A conveyor's electrical connection plate, about 5 kg with its units, must stand 35 mm off a 50 mm square steel upright whose flat face is 38 mm wide. Two M5 screws, 120 mm apart, pass through the plate and the gap into threads in the upright. Design the piece that fills the gap at each screw. It has to keep the plate from rocking when a heavy connector is plugged in. The place is dry and behind panels. Twenty pieces a year are needed.

A wide foot resists rocking, so the spacer is as broad as the upright's flat comfortably allows: 30 mm across on a 38 mm face. A common thin sleeve would fill the gap as well, but the plate would tip on it more easily.

The piece is round 6061-T6 bar, sawn to 35 mm and drilled through at 5.5 mm for the M5 screw. Sawing sets the only length that matters, and both spacers can be cut at the same stop so that the plate sits parallel to the upright. The weight needs no support of its own: the clamped faces carry about 25 N each by friction. There is no top or bottom, so it can't be fitted the wrong way round.

CAD program (FreeCAD, mm):

```python
"""Plate spacer."""

import FreeCAD as App
import Part
from FreeCAD import Vector

ORIGIN = Vector(0, 0, 0)
CLEAR = {3: 3.4, 4: 4.5, 5: 5.5, 6: 6.6, 8: 9, 10: 11}
HOOKUP_STAND = 35

spacer = Part.makeCylinder(30 / 2, HOOKUP_STAND, ORIGIN)
hole = Part.makeCylinder(CLEAR[5] / 2, HOOKUP_STAND, ORIGIN)

result = spacer.cut(hole)
Part.show(result)
```
